Three cameras in a mower's nose look out through one slot in a plastic pod, 86 mm wide and 12 mm high with 5 mm corner radii, and the slot needs a clear pane that keeps out grass and spray. The pane goes in from behind, against the pod's flat inner face, where about 105 × 17 mm is flat and free round the slot's centre. The camera barrels, 14 mm across and 33 mm apart, end 2.5 mm behind that face and must not be touched. The cameras are sealed themselves; 1,500 panes a year.

The cameras need a flat pane without flow lines, so I cut it from cast acrylic sheet rather than mould it. A laser leaves a smooth edge, and no tool has to be paid for.

At 2 mm thick, the pane leaves 0.5 mm to the camera barrels. But cast sheet sold as 2 mm can measure up to 2.6 mm, and would then touch them. So the sheet must be gauged before it is cut, and only what measures 2.2 mm or less may be used; that leaves at least 0.3 mm, out of which the glue film comes. The pane measures 96 × 16 mm, so it overlaps the slot by 5 mm at each end and 2 mm above and below. That rim is the glue joint. It lies behind the pod's face, so a jet from a hose pushes the pane inward and pulls at the glue; with sealed cameras behind it, a leak would cost a wipe and not a camera.

The corners have a 4 mm radius. The pane is the same either way up and either way round, so it can't be fitted wrongly.

The part in CadQuery (millimetres):

```python
"""Camera window."""

import cadquery as cq

WINDOW_T = 2

result = (
    cq.Workplane("XY")
    .rect(96, 16)
    .extrude(WINDOW_T)
    .edges("|Z")
    .fillet(4)
)
```
